Beside a foam printer we need a fixed guide that keeps a cup on line if it comes in too low, and that carries a sensor.

The datum is a point on the counter, x away from the printer, y to the rear, z up. The cup travels toward -x along y = -45 and is set down at x = -172, its 60 mm foot at z = 95; normally it comes in 30 mm higher. The cup widens upward by about 1 mm of radius in 8. The printer's tray, 104 across, rises and falls about that spot. The printer's base is 40 high and reaches x = -80.

The counter has M5 nuts under its 3 mm sheet at (0, 24) and (0, 62), and a lead hole at (0, 43). The sensor box covers x = -15 to 20 and y = 14 to 72. Its floor is 7 thick, and its two M5 x 40 screws must hold the guide too. A stray cup leans on it with 10 N. Coffee splashes; it is wiped daily. 100 a year.

The shape is a post with an arm and a hollow foot. At 100 a year I sinter it in PA12, which needs no tool, then fill and paint it.

The guiding face is at y = -10, 35 mm from the cup's line, so the foot passes with 5 mm to spare. The arm spans z = 75 to 107: over the printer's base, and beside the lowest 12 mm of a cup that comes in at tray height. It ends at x = -105, 15 mm short of the tray.

Post and arm are 20 mm deep. The arm is hollow from behind, with 3 mm walls, which saves powder and lets it out. The hollow starts at z = 78, and the post is solid below it, which takes 43 cm³ more powder. In a post hollowed down to z = 4 the foot would shut the lowest 21 mm from behind. That would leave a well for 12 mL of splashed coffee, 4 mm from the sensor, where no cloth reaches. The foot is 25 high. A 40 mm screw then goes through 7 of sensor, 25 of foot and 3 of counter, and has 5 left in the nut. Two 14 mm pillars take the clamping force, and the sensor covers the pocket round them. An 8 mm hole passes the lead. The foot's sides have no opening: it would let splashes into the pocket, and from there down the lead hole through the counter.

The part in CadQuery (millimetres):

```python
"""Cup guide. It leads the cup to the printer's tray and carries the sensor that sees it there."""

import cadquery as cq

GUIDE_SCREWS = [(0, 24), (0, 62)]
GUIDE_WAY = (0, 43)
CLEAR = {2: 2.4, 2.5: 2.9, 3: 3.4, 4: 4.5, 5: 5.5, 6: 6.6, 8: 9}

# post and arm
body = (
    cq.Workplane("XZ", origin=(0, 10, 0))
    .polyline([(-18, 0), (22, 0), (22, 107), (-105, 107), (-105, 75), (-18, 75)])
    .close()
    .extrude(20)
    .edges("|Y and (not <Z)")
    .fillet(4)
)

# the arm is hollow at the back; the post is solid, so that no coffee stands behind the sensor
hollow = cq.Workplane("XZ", origin=(-41.5, 10, 91)).rect(121, 26).extrude(17)
body = body.cut(hollow)

# foot, open at the top
foot = cq.Workplane("XY", origin=(2, 42.5, 0)).rect(40, 65).extrude(25)
pocket = (
    cq.Workplane("XY", origin=(2.5, 43, 4))
    .rect(29, 50)
    .extrude(21)
    .edges("|Z")
    .fillet(3)
)
body = body.union(foot).cut(pocket)

# screw posts and holes
posts = cq.Workplane("XY", origin=(0, 0, 4)).pushPoints(GUIDE_SCREWS).circle(14 / 2).extrude(21)
screw_holes = cq.Workplane("XY").pushPoints(GUIDE_SCREWS).circle(CLEAR[5] / 2).extrude(25)
way_hole = cq.Workplane("XY").pushPoints([GUIDE_WAY]).circle(8 / 2).extrude(4)

result = body.union(posts).cut(screw_holes).cut(way_hole)
```
